- Frames the advertising screen on the front of a robot and hides the edges of its glass and lights.
- Datum: centre of the glass, on a flat, gloss black aluminium front.
- Glass: 360 x 626, 3 thick, corner radius 22, bonded to the same front.
- Light strips: 635 long, 5.5 wide, lamps 6 high, upright at x ±193, centred 20 above the datum. They shine forward.
- The front is flat to 226 on either side. Screw heads, 8 across, sit at x ±181, 366 below the datum; a cover begins 381 above.
- No screws may show. Touched and wiped daily, brushed by passers-by.
- 200 a year.

A flat frame with long slots suits routing from sheet: 200 a year don't call for a mould this large. I choose 6 mm gloss black ABS, which needs no paint, and bond it to the front, so no screws show.

Six millimetres brings it level with the lamps and 3 proud of the glass, whose edge is then protected from knocks. The opening is 363 x 629, with 1.5 mm of play around the glass. Outside it measures 424 x 716, which keeps it on the flat front and above the screw heads.

The lights sit in slots 7 wide and 643 long, with 0.75 to spare on each side and 4 at each end. Eight millimetres of material remains between each slot and the opening. Corners are rounded to 35 and the front edges, outside and round the glass, chamfered 2.5, so sleeves and cloths don't catch. The rims of the slots and holes are drawn square, and must be broken by 0.3 after routing. The lower edge steps up by 20 in the middle, and two 3 mm holes lie below the glass.

The part in CadQuery (millimetres):

```python
"""Bezel, lying on its back: the origin is the glass's centre on the front, y points up and z forward. DISPLAY_Z, DOTS_Z and the pinholes' 516 are heights above the floor."""

import cadquery as cq

SIDES = (1, -1)
DISPLAY_Z = 842
GLASS = (360, 626, 3)
GLASS_R = 22
BEZEL, BEZEL_R, BEZEL_CHAMFER, DOTS_X, DOTS_Z, DOTS_L, DOTS_W = (424, 716, 6), 35, 2.5, 193, 862, 635, 7
BEZEL_NOTCH = (160, 125, 20)
PINHOLE_D = 3
BEZEL_PINHOLE = (4, 516)


def symmetric(points):
    """The right half of an outline, completed by its mirror."""
    return [*points, *((-x, y) for x, y in reversed(points))]


BEZEL_PINHOLES = [(s * BEZEL_PINHOLE[0], BEZEL_PINHOLE[1] - DISPLAY_Z) for s in SIDES]

half, high, (mouth, throat, deep) = BEZEL[0] / 2, BEZEL[1] / 2, BEZEL_NOTCH
bezel = (
    cq.Workplane("XY")
    .polyline(symmetric([(throat, deep - high), (mouth, -high), (half, -high), (half, high)]))
    .close()
    .extrude(BEZEL[2])
)
for x, radius in ((throat, 20), (mouth, 8), (half, BEZEL_R)):
    bezel = bezel.edges("|Z").filter(lambda e: abs(abs(e.Center().x) - x) < 0.01).fillet(radius)

window = (
    cq.Workplane("XY")
    .rect(GLASS[0] + 3, GLASS[1] + 3)
    .extrude(BEZEL[2])
    .edges("|Z")
    .fillet(GLASS_R + 1.5)
)
bezel = bezel.cut(window).faces(">Z").edges().chamfer(BEZEL_CHAMFER)

dots = (
    cq.Workplane("XY")
    .pushPoints([(s * DOTS_X, DOTS_Z - DISPLAY_Z) for s in SIDES])
    .slot2D(DOTS_L + 8, DOTS_W, 90)
    .extrude(BEZEL[2])
)
pinholes = cq.Workplane("XY").pushPoints(BEZEL_PINHOLES).circle(PINHOLE_D / 2).extrude(BEZEL[2])

result = bezel.cut(dots).cut(pinholes)
```
